- Holds one corner of a spraying drone's liquid tank to a landing leg.
- Datum: the point where the leg's axis crosses the level of the tank's ledge.
- Leg: 18 mm aluminium tube, leaning 20 degrees from vertical, with its foot outwards. It must not be drilled here.
- Ledge: level, with two M4 threads 29 mm inboard of the datum and 30 mm apart. The tank's wall rises 36 mm inboard; the ledge's outer edge is 17 mm inboard.
- The tank is a hollow plastic moulding, so its threads scatter by about a millimetre. Its screws are M4 x 12, each with a captive 9 mm washer.
- Load: tank, liquid, pump and battery weigh 16.6 kg. At full lift (20.4 m/s²) that is 339 N. The liquid can run to one end, so allow half of it, 170 N, on one corner.
- The legs on the other side lean the opposite way. During assembly the leg slides through this part.
- Pesticide mist and vibration. 12,000 a year.

The leg may not be drilled and must first slide through, so the part grips it with a slit collar. The collar is 32 mm long with an 18 mm bore, and two M3 screws draw its 2.6 mm slit shut. The opposed lean of the legs stops the tank sliding, so the grip does not carry the weight by friction alone.

A level foot, 4 mm thick and 42 mm wide, lies on the ledge. Its holes are 6 mm for M4 screws, which leaves 1 mm each way for the tank's scatter. A 7 mm screw head that sits 1 mm off would not cover its hole, but the 9 mm washer does. The 170 N acts 29 mm from the leg, so the foot needs support against 4.9 N m. Two webs, 3 to 4 mm thick, tie it to the collar.

Glass-filled nylon is stiff enough and takes this shape in one shot. It is moulded along the leg, with the foot's edges drafted that way and slides for the ears.

The model, in CadQuery:

```python
"""Tank clamp. z runs up the leg from the skid's axis and y points inboard; the brief's datum is at z = 225."""

import math
import cadquery as cq

DRAFT, LEAST_DRAFT = 1, 0.6
LEDGE_Z = 230
FOOT_Y = 154
FOOT_SPAN = 15
FOOT_HOLE = 6
SKID_Y = 260
FOAM_D = 37
SKID_Z = FOAM_D / 2
LEG_D = 18
SPLAY = 20
FITTING_R = 12.2
PINCH_Y, PINCH_HALF = -15.5, 5.2
TANK_CLAMP_Z = (236, 268)
TANK_PINCH = (244, 260)
FLANGE_T = 4


def tan(degrees):
    return math.tan(math.radians(degrees))


LEG = cq.Location((0, -SKID_Y, SKID_Z), (1, 0, 0), -SPLAY)


def leg_level(y, z):
    """A level plane at that distance from the middle and that height, as the leg sees it."""
    return cq.Plane(LEG.inverse * cq.Location((0, -y, z)))


FOOT_FACE = leg_level(FOOT_Y, LEDGE_Z)


def pinch_collar(start, end, screws):
    """A collar round the leg with two ears, which screws draw shut across a slit."""
    lean = (end - start) * tan(LEAST_DRAFT)
    reach = PINCH_Y - 4.5
    collar = (
        cq.Workplane("XZ")
        .polyline([(0, start), (FITTING_R, start), (FITTING_R - lean, end), (0, end)])
        .close()
        .revolve(360, (0, 0), (0, 1))
    )
    ears = (
        cq.Workplane("YZ", origin=(-PINCH_HALF, 0, 0))
        .polyline([(-8, start), (reach - 0.6, start), (reach, end), (-8, end)])
        .close()
        .extrude(2 * PINCH_HALF)
    )
    slit = (
        cq.Workplane("XZ", origin=(0, -5, 0))
        .polyline([(-1.3 + lean, start), (1.3 - lean, start), (1.3, end), (-1.3, end)])
        .close()
        .extrude(19)
    )
    holes = (
        cq.Workplane("YZ", origin=(-PINCH_HALF, 0, 0))
        .pushPoints([(PINCH_Y, z) for z in screws])
        .circle(3.3 / 2)
        .extrude(2 * PINCH_HALF)
    )
    return collar.union(ears).cut(slit).cut(holes)


def level_plate(face, thick, half_x, y0, y1):
    """A plate on a level face whose edges are drafted along the leg."""
    a, b = (face.toWorldCoords((0, y, 0)).y for y in (y0, y1))
    height, radius = 30, 5
    lean = height * tan(DRAFT)
    root = cq.Sketch().rect(2 * half_x, b - a).vertices().fillet(radius)
    tip = cq.Sketch().rect(2 * (half_x - lean), b - a - 2 * lean).vertices().fillet(radius - lean)
    block = (
        cq.Workplane("XY", origin=(0, (a + b) / 2, face.origin.z - 12))
        .placeSketch(root, tip.moved(cq.Location((0, 0, height))))
        .loft(ruled=True)
    )
    slab = cq.Workplane(face).box(100, 100, thick, centered=(True, True, False))
    return block.intersect(slab)


def rib(x, y, length, root_z, tip_z, thick, draft=LEAST_DRAFT):
    """A drafted rib that runs inboard from (x, y)."""
    root = thick / 2
    tip = root - (tip_z - root_z) * tan(draft)
    return (
        cq.Workplane("XZ", origin=(x, y, 0))
        .polyline([(-root, root_z), (root, root_z), (tip, tip_z), (-tip, tip_z)])
        .close()
        .extrude(-length)
    )


FOOT_HEEL, FOOT_HALF = FOOT_FACE.toWorldCoords((0, -11, 0)), FOOT_SPAN + 6

start, end = TANK_CLAMP_Z
toe = FOOT_FACE.toWorldCoords((0, 3, 0))

clamp = pinch_collar(start, end, TANK_PINCH)
clamp = clamp.union(level_plate(FOOT_FACE, FLANGE_T, FOOT_HALF, -12, 5))

web_outline = (
    cq.Workplane("YZ", origin=(-10, 0, 0))
    .polyline([
        (5, start),
        (FITTING_R, start),
        (FOOT_HEEL.y, FOOT_HEEL.z),
        (toe.y, toe.z),
        (toe.y - 1, toe.z + 5),
        (11, end - 3),
        (5, end - 3),
    ])
    .close()
    .extrude(20)
)
for x in (-6, 6):
    clamp = clamp.union(rib(x, 0, 40, start - 10, end, 4.2).intersect(web_outline))

r = LEG_D / 2
bore = (
    cq.Workplane("XZ")
    .polyline([(0, start - 1), (r, start - 1), (r, end - 0.6), (r + 0.6, end), (0, end)])
    .close()
    .revolve(360, (0, 0), (0, 1))
)
foot_holes = (
    cq.Workplane(FOOT_FACE)
    .pushPoints([(-FOOT_SPAN, 0), (FOOT_SPAN, 0)])
    .circle(FOOT_HOLE / 2)
    .extrude(FLANGE_T)
)

result = clamp.cut(bore).cut(foot_holes)
```
